- Closes a removable drinking-water tank when it is lifted out, and seals it to the machine when it is in.
- Datum: lower end of the tank's outlet tube. The tube's bore is 12.9 mm at this end and 13.2 mm at the top, 17.5 mm up; its outside is about 17 mm.
- Socket in the machine: 18.2 mm bore, with its floor 3 mm below the datum. A hollow post in its middle, 8 mm across and 3.5 mm high, lifts the pin by its 7.8 mm foot.
- A separate pin does the shutting. Its stem is 4 mm across, with a 6.4 mm conical head above. With the tank in, the head's flat underside is held 14.5 mm above the datum; it must drop 2.5 mm to shut.
- A 7.6 mm spring round the stem pulls the head down. It needs a bearing face 9 mm above the datum and gives 1.7 N when shut.
- The pin is fitted from below, head first.
- Cold water, at most 0.15 m deep; daily use.
- Quantity: 4,000 a year.

Two seals and a seat are needed in one small space, so I make them as one silicone moulding. It is soft enough to seal at 1.7 N and safe with drinking water.

The neck is 13.6 mm across and 12 mm long. It is squeezed about 0.25 to 0.35 mm a side in the tube, and a shoulder stops it at the tube's end. Below that, a lip 19 mm across presses nearly 0.4 mm a side into the socket. Its crest is only 0.6 mm high, with slopes above and below to lead it in and out.

The top is the pin's seat: 3 mm thick with a 5.2 mm hole. The tube also squeezes the seat, by about 0.26 mm a side, and this closes the hole to about 4.6 mm, which leaves 0.3 mm a side round the stem. A hole moulded at 4.6 mm would close to about 4.1 mm: only 0.04 mm a side, less than the moulding's tolerance, so the pin could stick open. The 6.4 mm head overlaps the closed hole by 0.9 mm all round. To fit the pin, the head stretches the hole by 23%, or by 39% if the seat is already in the tube; silicone takes both. The bore widens to 9.8 mm below the seat, for the spring, the pin's foot and the socket's post. The mould parts at the lip's upper edge.

The part in CadQuery (millimetres):

```python
"""Tank valve. Z points up; the origin is the middle of the seat's top face, 12 mm above the lower end of the tank's outlet tube."""

import cadquery as cq

VALVE_H = 15
SEAT_R = 2.6  # the tube squeezes the seat, and closes this to about 2.3
SEAT_T = 3

VALVE_LIP = [(8.6, -VALVE_H), (9.5, -13.6), (9.5, -13), (8.8, -12)]

result = (
    cq.Workplane("XZ")
    .polyline(
        VALVE_LIP
        + [(6.8, -12), (6.8, 0), (SEAT_R, 0), (SEAT_R, -SEAT_T), (4.9, -SEAT_T), (5, -VALVE_H)]
    )
    .close()
    .revolve(360, (0, 0, 0), (0, 1, 0))
)
```
